Fixed arm of a hair straightener, 100,000 a year. Datum: pivot axis; x toward the cord, z = 0 where the plates meet.

- Outside: 32 wide; back 19 deep at the pivot, 14 at the tip (x -224); tail ends at x 41.
- Cover: rim z -8; 2.2 mm screws at (-116, ±9) and (-20, 0), seats z -6. Its nose slides back under a lip with a hook 3 mm wide, top z -10.7, end x -213.8.
- Cushions, 4 mm: x -200 and -134, seats z -12.2. The hot carrier lands at z -10.7.
- Moving arm: 29 mm discs, inner faces y ±9.8; 5.93 mm pivot; 15.5 mm spacer. Its tongue lands on a slope from (13.4, z 5.4), rising 0.22 per mm.
- Spring leg, 1.6 mm: through (-13, 2.8, -14.6), 33° down.
- Cord rotor, inserted from behind: 16 mm journal, x 39 to 41; 6 mm stub at x 25.5.
- Live contacts: x 19.7 and 29.3, z -9.2, walled off from the hinge. Lead sleeve 3.2 mm, y -6.1.
- Lid screws: (25.5, ±7.5), z 2.5.

Loads: squeeze 100 N, tips pried apart 40 N, cord 60 N.

Pivot, cord bearing and contacts must keep their places relative to each other, so they share one moulding. It is flame-retardant PA6-GF30, stiff enough for a long open trough with 1.8 mm walls.

Behind x 36 the tail is closed all round, which gives the journal a seamless bore, 16.06 mm at its inner end and opening slightly to the rear for the core. Two cheeks, 7.8 to 9.8 mm from the middle, carry the pivot in a 6 mm bore and give the discs their running faces.

Crossed 1.2 mm ribs cradle each cushion and end at z -10.7, where the carrier lands. A slotted saddle takes the spring's leg. Screw bosses are 4.8 mm across with 1.85 mm pilots.

A bulkhead at x 15.6 separates the live contacts from the hinge; its 2.9 mm notch grips the 3.2 mm sleeve. Each contact sits on a drafted post with a 1.8 mm stud, which is heat staked over it, so it needs no screw. The studs are moulded straight, because 3 mm heads would not pass the contacts' 2 mm holes, nor leave the mould. Each stands 2.2 mm above its post: 0.25 mm lies in the contact, and the other 1.94 mm holds enough plastic for a head 3 mm across and 0.7 mm thick.

CAD program (CadQuery, mm):

```python
"""Lower shell."""

import math
import cadquery as cq

OPEN = 11.5  # degrees at rest
WALL, RIB, DRAFT = 1.8, 1.2, 1
HALF, DEPTH = 16, 19  # half width; depth of the back at the pivot
TIP, TIP_DEPTH = -224, 14
BELT = -7
SEAM = -8
COVER_WALL = 1.6
NOSE_X, NOSE_LEAN = -218, 27  # the shell's slanted end, at the seam
SHOULDER, TAIL, TAIL_R, SIDE_LEAN = -10, 41, 10.3, 0.025
BACK_ROWS = [(SHOULDER + (TIP - SHOULDER) * t, HALF, BELT, DEPTH - (DEPTH - TIP_DEPTH) * t * t, 1) for t in (1, 0.5, 0)]  # x, half width, belt, depth, fullness
TAIL_ROWS = [(16.5, 14.7, -4, 15.8, 0.3), (TAIL, TAIL_R, -1, TAIL_R, 0)]  # the tail's underside
TONGUE_ROWS = [(*row[:3], depth, full) for row, depth, full in zip(TAIL_ROWS, (16.9, 12.2), (0.5, 0.15))]  # and its top
TONGUE = [(12, SEAM), (36, -18.6), (36.5, -23)]  # the upper shell's rim behind the pivot
COVER_SCREWS = [(-116, 9), (-116, -9), (-20, 0)]
BOSS_TOP = -6
PILOT = 1.85
BOSS = 4.8
HOOK_Z = -10.7
HARNESS_D = 3.2
HARNESS_Y = -6.1
DISC_R, GAP = 14.5, 0.3
CHEEK_Y = 7.8
DISC_Y = 9.8
CHEEK_R, CHEEK_PLAY, FACE_LEAN = 10, 0.03, 0.011  # the wave washer draws the discs onto the greased cheeks
PIVOT_BORE = 6
WIRE = 1.6
COIL_R = 5.2
COIL_PITCH = 1.7
COIL_TURNS = 3
LEG_ANGLE = 33
WRAP = 360 * COIL_TURNS + 180 - 2 * LEG_ANGLE - OPEN
SADDLE_TOP = -12.5  # of the saddle for the spring's leg
PLATE_L = 90
PLATE_X = -167
FRONT = PLATE_X - PLATE_L / 2
LIP_X = FRONT - 3.5
FLOOR_Z = -7.5
CUSHION_X = (-200, -134)
CUSHION_D = 4
CUSHION_T = 5
CUSHION_PRESS = 0.3
CUSHION_SEAT = FLOOR_Z + CUSHION_PRESS - CUSHION_T
CRADLE_TOP = -10.7
POCKET, COVER_GAP = [(15, 12.9), (24, 11.7), (30, 10.1), (36, 7.1)], 0.15  # the tail's opening under the tongue: x, half width
JOURNAL_D = 16
FLANGE_X = (31.7, 33.7)
STUB_D, STUB_X, PLAY = 6, 25.5, 0.1  # the front journal, between the contacts; radial play of both
CONTACT_X = (19.7, 29.3)
CONTACT_Z = -9.2
CONTACT_T = 0.25
CONTACT_BASE = 5.8
STUD_D = 1.8
STUD_HEAD = (3, 0.7)  # once staked: diameter, height
TAIL_SCREWS = [(STUB_X, 7.5), (STUB_X, -7.5)]
TAIL_BOSS = 2.5
BULKHEAD_X = 15.6
FLIP = cq.Location((0, 0, 0), (1, 0, 0), 180)
OPENED = cq.Location((0, 0, 0), (0, 1, 0), OPEN) * FLIP


def post(places, d, z0, z1, taper=DRAFT):
    """Drafted bosses or holes, d across at z0."""
    return cq.Workplane(origin=(0, 0, z0)).pushPoints(places).circle(d / 2).extrude(z1 - z0, taper=taper)


def pad(places, length, width, z0, z1, taper):
    """Ribs, pads or windows, length by width at z0."""
    inset = abs(z1 - z0) * math.tan(math.radians(taper))
    oblong = (
        cq.Workplane(origin=(0, 0, z0))
        .rect(length, width)
        .workplane(offset=z1 - z0)
        .rect(length - 2 * inset, width - 2 * inset)
        .loft(ruled=True)
        .val()
    )
    return cq.Workplane(obj=cq.Compound.makeCompound([oblong.moved(cq.Location((x, y, 0))) for x, y in places]))


def across(outline, half=40):
    """A side outline (x, z) drawn out to both sides."""
    return cq.Workplane("XZ").polyline(outline).close().extrude(half, both=True)


def along(outline, x0, x1):
    """A section (y, z) drawn out along x."""
    return cq.Workplane("YZ", origin=(x0, 0, 0)).polyline(outline).close().extrude(x1 - x0)


def both(half_outline):
    return half_outline + [(-y, z) for y, z in reversed(half_outline)]


def drum(r):
    """A cylinder about the pivot."""
    return cq.Workplane("XZ").circle(r).extrude(20, both=True)


def nose_at(z):
    return NOSE_X + (z - SEAM) * math.tan(math.radians(NOSE_LEAN)), z


def trough(x, half, belt, depth, full, top, lean):
    """A section of an arm: a rounded back, from round (full = 0) to squarish (1), under sides that lean out."""
    drop, side = depth + belt, 0.63 + 0.37 * full
    outline = (
        cq.Workplane("YZ", origin=(x, 0, 0))
        .bezier(both([(half, belt), (half - 0.025 * side * drop, belt - side * drop), ((0.5 + 0.3 * full) * half, belt - (1.6 - side / 2) * drop)]))
        .lineTo(-half - lean, top)
        .lineTo(half + lean, top)
        .close()
    )
    return cq.Face.makeFromWires(outline.val())


def slices(rows, wall=0, top=14):
    return [trough(x, half - wall, belt, depth - wall, full, top, SIDE_LEAN * (top - belt)) for x, half, belt, depth, full in rows]


def loft(sections):
    """A smooth body through the sections."""
    body = cq.Solid.makeLoft([section.outerWire() for section in sections])
    return cq.Workplane(obj=body.clean())


def hull(wall=0):
    """An arm's back and tail, wall inside its skin."""
    sections = slices(BACK_ROWS + TAIL_ROWS, wall)
    return loft(sections[2:]).union(loft(sections[:3]))


def lower_body():
    """The lower arm's back, and its tail in the round."""
    undersides, tops = (slices(BACK_ROWS[-1:] + rows, top=0) for rows in (TAIL_ROWS, TONGUE_ROWS))
    sections = [underside.fuse(top.moved(FLIP)).clean().Faces()[0] for underside, top in zip(undersides, tops)]
    tail = loft(sections).faces(">X").edges().fillet(1.5)
    return tail.union(loft(slices(BACK_ROWS, top=0)))


def landing(x, under=0):
    """A point (x, z) of the slope on which the open tongue lands."""
    (x0, _, z0), (x1, _, z1) = ((OPENED * cq.Location((a, 0, b))).toTuple()[0] for a, b in TONGUE[:2])
    return x, z0 + (x - x0) * (z1 - z0) / (x1 - x0) - under


def over(rim):
    """All that lies beyond a shell's rim."""
    return across([(-260, -TIP_DEPTH - 1), nose_at(-TIP_DEPTH - 1), nose_at(SEAM), *rim, (120, rim[-1][1]), (120, 60), (-260, 60)])


COIL_L = COIL_PITCH * WRAP / 360


def lower_leg():
    """Room for the spring's leg, open upward."""
    return (
        cq.Workplane(origin=(-25, COIL_L / 2, -COIL_R - WIRE / 2))
        .box(25, WIRE + 0.6, 20, centered=(False, True, False))
        .rotate((0, 0, 0), (0, 1, 0), -LEG_ANGLE)
    )


def shell_fittings():
    """What stands inside the shell ahead of the pivot."""
    seats = [(x, 0) for x in CUSHION_X]  # crossed ribs cradle the cushions and stop the carrier's stilts
    lip = [(0, HOOK_Z + 0.2), (0.5, HOOK_Z), (2.2, HOOK_Z), (2.2, -DEPTH), (4, -DEPTH), (3.8, HOOK_Z + 1.6), (0, HOOK_Z + 1.6)]
    return (
        pad(seats, RIB, 2 * HALF, CRADLE_TOP, -DEPTH, -0.6)
        .union(pad(seats, 9, RIB, CRADLE_TOP, -DEPTH, -0.6))
        .cut(post(seats, CUSHION_D + 0.1, CUSHION_SEAT, 0, -3))
        .union(pad([(-13, COIL_L / 2)], WALL, 6, SADDLE_TOP, -DEPTH, -DRAFT))  # saddle for the spring's leg
        .cut(lower_leg())
        .union(post(COVER_SCREWS, BOSS, BOSS_TOP, -DEPTH, -DRAFT))
        .cut(post(COVER_SCREWS, PILOT, BOSS_TOP, -14.8, 0.6))
        .union(across(lip, 2.5).translate((LIP_X, 0, 0.1)))
        .intersect(hull(WALL / 2))
    )


def hook_channel():
    return along(both([(3, -12.8), (3, HOOK_Z)]), -260, LIP_X + 2.2)


def stub_bearing():
    return cq.Workplane("YZ", origin=(STUB_X - 1.5, 0, 0)).circle(STUB_D / 2 + PLAY).extrude(3)


def tail_bore():
    outline = [(FLANGE_X[1], 0), (FLANGE_X[1], JOURNAL_D / 2 + 0.03), (TAIL, JOURNAL_D / 2 + PLAY), (TAIL + 1, JOURNAL_D / 2 + PLAY), (TAIL + 1, 0)]
    return cq.Workplane("XY").polyline(outline).close().revolve(360, (0, 0, 0), (1, 0, 0))


def pocket(outline):
    """A shaft down into the tail, with draft, from half of its outline (x, y)."""
    points = [(x, -y, 12) for x, y in outline] + [(x, y, 12) for x, y in reversed(outline)]
    rim = cq.Wire.makePolygon(points, close=True)
    foot = rim.offset2D(-32 * math.tan(math.radians(0.5)), "intersection")[0].moved(cq.Location((0, 0, -32)))
    return cq.Workplane(obj=cq.Solid.makeLoft([rim, foot], True))


def lower_room(wall=WALL):
    return hull(wall).intersect(pocket([(-260, 20), (POCKET[0][0], 20), *POCKET]))


def hub(r):
    """A drum about the pivot that runs on downward, with draft."""
    return (
        cq.Workplane("XZ")
        .moveTo(-r, 0)
        .lineTo(-r - 0.4, -DEPTH)
        .lineTo(r + 0.4, -DEPTH)
        .lineTo(r, 0)
        .threePointArc((0, r), (-r, 0))
        .close()
        .extrude(40, both=True)
    )


def make_lower_shell():
    outer = DISC_Y - CHEEK_PLAY
    cheek = hub(CHEEK_R).intersect(
        along([(y + side * FACE_LEAN * z, z) for y, side, z in ((CHEEK_Y, 1, -DEPTH), (outer, -1, -DEPTH), (outer, -1, DEPTH), (CHEEK_Y, 1, DEPTH))], -20, 20)
    )
    wall_top = landing(BULKHEAD_X - RIB / 2, 2 * COVER_GAP + COVER_WALL)[1]
    studs, stud_top = [(x, 0) for x in CONTACT_X], CONTACT_Z + CONTACT_T
    inside = (
        cheek.union(cheek.mirror("XZ"))
        .union(pad([(BULKHEAD_X, 0)], RIB, 2 * HALF, wall_top, -DEPTH, -0.5))  # it walls the live contacts off from the hinge, and grips their leads
        .cut(pad([(BULKHEAD_X, HARNESS_Y)], 3, HARNESS_D - 0.3, CONTACT_Z - HARNESS_D / 2, wall_top, -DRAFT))
        .union(pad([(STUB_X, 0)], RIB, 4, 0, -DEPTH, -0.5))
        .union(post(TAIL_SCREWS, BOSS, TAIL_BOSS, -DEPTH, -DRAFT))
        .union(pad([(STUB_X, y + math.copysign(4, y)) for _, y in TAIL_SCREWS], RIB, 4.5, TAIL_BOSS, -DEPTH, -0.5))
        .union(pad(studs, STUD_D + 0.2, CONTACT_BASE, CONTACT_Z, -DEPTH, -0.6))
        .intersect(hull(WALL / 2))
        .union(post(studs, STUD_D, CONTACT_Z, stud_top + STUD_HEAD[1] * (STUD_HEAD[0] / STUD_D) ** 2, 0))  # straight, with the plastic for the staked head
    )
    return (
        lower_body()
        .cut(lower_room())
        .cut(over([(0, SEAM), landing(0), landing(TAIL + 5)]))
        .cut(drum(DISC_R + GAP))
        .cut(hook_channel())
        .union(shell_fittings())
        .union(inside)
        .cut(drum(PIVOT_BORE / 2))
        .cut(post(TAIL_SCREWS, PILOT, TAIL_BOSS, -9.5, 0.6))
        .cut(stub_bearing())
        .cut(tail_bore())
    )


result = make_lower_shell()
```
